- Carries the charging and service sockets on the sloping nose of a stable robot.
- The nose has an opening of 102 × 68 with 8 mm corner radii, and M3 threads at ±53, ±36 from its centre.
- Devices to place, each put in from the front and held by a nut behind: one of 22 mm thread (bezel 28, nut 25 across flats) and three of 16 mm (bezels 23, 21 and 19, nuts 19 across flats).
- A twin USB socket snaps into a window of 44 × 24; its catches grip behind a 2 mm wall, and its bezel is 47 × 27.
- People push plugs in and pull them out, often with gloves on.
- Dust, damp and splashes. The drum for edges takes 300 mm.
- One a robot, ten robots a year.

The USB socket's catches set the thickness at 2 mm. In aluminium that is stiff enough over a 102 mm opening, and a laser cuts all the holes in one go.

The plate is 116 × 82 mm, 7 mm beyond the opening all round, with a screw in each corner. The charging socket, the largest, goes upper left at (−34, 14). The two other sockets stand beside it at (0, 17) and (36, 17), the lamp is below at (−30, −20), and the USB window is lower right at (26, −18). That leaves at least 9 mm between bezels for gloved fingers. Every nut and body also stays inside the opening; the tightest is the USB socket's body, whose corner clears the opening's rounded corner by 1.7 mm.

Round holes have 0.3 mm of play. The plate is small enough to tumble, and is then powder coated black.

The part in CadQuery (millimetres):

```python
"""Socket panel."""

import cadquery as cq


def corners(a, b, about=(0, 0)):
    """The four corners of a rectangle of half sizes a and b."""
    return [(about[0] + i * a, about[1] + j * b) for i in (-1, 1) for j in (-1, 1)]


CLEAR = {3: 3.4, 4: 4.5, 5: 5.5, 6: 6.6, 8: 9}  # ISO 273 medium
PANEL = (116, 82)
PANEL_T = 2
PANEL_HOLES = corners(53, 36)
CHARGE_AT, DATA_AT, AUX_AT, USB_AT, LAMP_AT = (-34, 14), (0, 17), (36, 17), (26, -18), (-30, -20)
WINDOW_CUT = (44, 24)
PANEL_PLAY = 0.3


def holes(d, spots):
    return cq.Workplane("XY").pushPoints(spots).circle(d / 2).extrude(PANEL_T)


def nose_panel():
    panel = cq.Workplane("XY").rect(*PANEL).extrude(PANEL_T).edges("|Z").fillet(5)
    return panel.cut(holes(CLEAR[3], PANEL_HOLES))


panel = (
    nose_panel()
    .cut(holes(22 + PANEL_PLAY, [CHARGE_AT]))
    .cut(holes(16 + PANEL_PLAY, [DATA_AT, AUX_AT, LAMP_AT]))
    .cut(cq.Workplane("XY").center(*USB_AT).rect(*WINDOW_CUT).extrude(PANEL_T))
)

result = panel
```
